- One of four legs on which a 5.6 kg drone lands. It comes off by hand for transport.
- Datum: the leg's upper end, which stands 271 mm above the ground.
- The upper end slides into a round socket, 9.1 mm bore and 28 mm deep.
- A hand lever in the socket's wall presses on the leg 4 mm below its upper end. The lever's 2 mm dog point reaches 1 mm further and must keep the leg from dropping out, whichever way round the leg is put in.
- The lower end takes a rubber foot with an 8.7 mm bore, 17 mm deep, over a 3 mm sole.
- Worst load: 55 N sideways at the ground, in a drifting landing on one leg.
- Wet grass, grit, frequent handling.
- 480 a year.

Socket and foot ask for a 9 mm outside diameter, and the heights leave 268 mm of length. What remains open is the wall and the alloy.

The side load bends the leg most at the socket's mouth: 55 N x 243 mm = 13.4 N m. A 9 x 0.7 mm tube has a section modulus of 35 mm³, so it sees 380 MPa. In 6061, which yields near 275 MPa, it would stay bent. In 7075-T6, at about 500 MPa, it springs back, so I choose that alloy and keep the thin wall.

The leg is sawn from drawn tube and has one feature, a 2.2 mm hole 4 mm from the top for the lever's dog point. It goes through both walls, so the leg fits either way round. Black anodising guards against wet grass and wear in the socket.

The part in build123d (millimetres):

```python
"""Leg, upright. z = 0 is the middle of its length, so the upper end, the brief's datum, lies at z = 134.
ARM_Z is the height above the ground of the arm that carries the socket; LEG_TOP and LEVER_Z count from that arm's axis."""

from build123d import *

ARM_Z = 283
LEG_D, LEG_WALL = 9, 0.7
LEG_TOP = -12
FOOT_SOLE = 3
LEVER_Z = -16
LEG_HOLE = 2.2
LEG_L = ARM_Z + LEG_TOP - FOOT_SOLE
LEG_HOLE_Z = LEG_L / 2 + LEVER_Z - LEG_TOP


def tube(diameter, wall, length, plane):
    with BuildPart() as part:
        with BuildSketch(plane):
            Circle(diameter / 2)
            Circle(diameter / 2 - wall, mode=Mode.SUBTRACT)
        extrude(amount=length / 2, both=True)
    return part.part


blank = tube(LEG_D, LEG_WALL, LEG_L, Plane.XY)
with BuildPart() as leg:
    add(blank)
    with Locations(Pos(0, 0, LEG_HOLE_Z) * Rot(0, 90, 0)):
        Cylinder(LEG_HOLE / 2, 2 * LEG_D, mode=Mode.SUBTRACT)

result = leg.part
```
